A duplex roller chain (16B-2) pulls the drill carriage of a rock-drilling rig to and fro along its mast. The chain is open, and its two ends are tied to the carriage. One anchor is needed for each of the two rows.

Heights are from the chain's pitch line:
- The carriage's steel underside is 12.9 mm above; weld to it. The carriage rides on plastic pads, and sinks as they wear.
- A fixed guide rail for the rollers lies 8.1 mm below and must not be touched.
- Each row has 17 mm between its inner plates.
- The chain has 297 pitches of 25.4 mm, and the loop needs 308. The anchor bridges the rest.
- Connecting pins: 8.28 mm in diameter.
- Pull: 24.6 kN in either direction, shared by the two rows.
- Grease, grit and hammer vibration.
- Yearly need: 24.

The missing 11 pitches set the length: two holes 11 × 25.4 = 279.4 mm apart. With 16 mm beyond each hole the anchor is 311.4 mm long.

It has to sit where the rollers would be, so it is a narrow bar. I cut it by laser from 15 mm S355 plate, which leaves 1 mm to the chain's plates on each side. It is 19.5 mm high, from the carriage down to 1.5 mm above the guide rail. With a gap of only 0.5 mm the anchor would scrape on the rail once the carriage's pads had worn by 0.5 mm. The pads must be renewed at 1 mm of wear, when 0.5 mm of the gap is left.

The holes are 8.5 mm, so the connecting pins slip in by hand. They are drilled: a laser leaves so small a hole in 15 mm plate rough and tapered. Each anchor takes 12.3 kN. The pin presses with 12,300 / (8.28 × 15) = 99 MPa, and the section through the hole carries 12,300 / ((19.5 - 8.5) × 15) = 75 MPa.

Only 2.4 mm of metal is left under each hole, because the rail and the pads' wear allow no more. Most of the force therefore goes up into the carriage, through a weld along the whole bar.

The part in build123d (millimetres):

```python
"""Chain anchor: x runs along the chain from the first hole, and y is the height, with the chain's pitch line at y = 2560.1."""

import math
from build123d import *

MAST_TOP = 2548
RAIL_T = 15
RAIL_TOP = MAST_TOP + RAIL_T
FEED_Z = 2491
FEED_TEETH = 17
FEED_PITCH = 25.4
FEED_R = FEED_PITCH / 2 / math.sin(math.pi / FEED_TEETH)
CHAIN_GUIDE_T = 4
ANCHOR_SPAN = 11
ANCHOR_END = 16
ANCHOR_T = 15
ANCHOR_HOLE = 8.5
ANCHOR_GAP = 1.5  # over the guide rail: the carriage's pads wear by up to 1
PAD_T = 10
CARRIAGE_Z = RAIL_TOP + PAD_T


def polar(r, angle, about=(0, 0)):
    return (about[0] + r * math.cos(math.radians(angle)), about[1] + r * math.sin(math.radians(angle)))


def heading(a, b):
    return math.degrees(math.atan2(b[1] - a[1], b[0] - a[0]))


def closed(stations):
    """A face from stations: (point,) is a corner, (start, end) a chamfer, (start, middle, end) an arc."""
    edges = []
    for here, after in zip(stations, stations[1:] + stations[:1]):
        if len(here) > 1:
            edges.append(Edge.make_three_point_arc(*here) if len(here) == 3 else Edge.make_line(*here))
        if math.dist(here[-1], after[0]) > 1e-6:
            edges.append(Edge.make_line(here[-1], after[0]))
    return Face(Wire(edges))


def contour(*corners):
    """A face through corners (x, y); a third number rounds the corner, or chamfers it if negative."""
    stations = []
    for before, here, after in zip(corners[-1:] + corners[:-1], corners, corners[1:] + corners[:1]):
        size, at = here[2] if len(here) > 2 else 0, here[:2]
        back, on = heading(at, before), heading(at, after)
        half = ((on - back + 180) % 360 - 180) / 2
        if size > 0:
            run, rise = size / abs(math.tan(math.radians(half))), size / abs(math.sin(math.radians(half))) - size
            stations.append((polar(run, back, at), polar(rise, back + half, at), polar(run, on, at)))
        else:
            stations.append((polar(-size, back, at), polar(-size, on, at)) if size else (at,))
    return closed(stations)


def span(x0, x1, y0, y1, r=0):
    return contour((x0, y0, r), (x1, y0, r), (x1, y1, r), (x0, y1, r))


with BuildPart() as part:
    with BuildSketch():
        add(span(-ANCHOR_END, ANCHOR_SPAN * FEED_PITCH + ANCHOR_END, MAST_TOP + CHAIN_GUIDE_T + ANCHOR_GAP, CARRIAGE_Z))
        with Locations((0, FEED_Z + FEED_R), (ANCHOR_SPAN * FEED_PITCH, FEED_Z + FEED_R)):
            Circle(ANCHOR_HOLE / 2, mode=Mode.SUBTRACT)
    extrude(amount=ANCHOR_T)

result = part.part
```
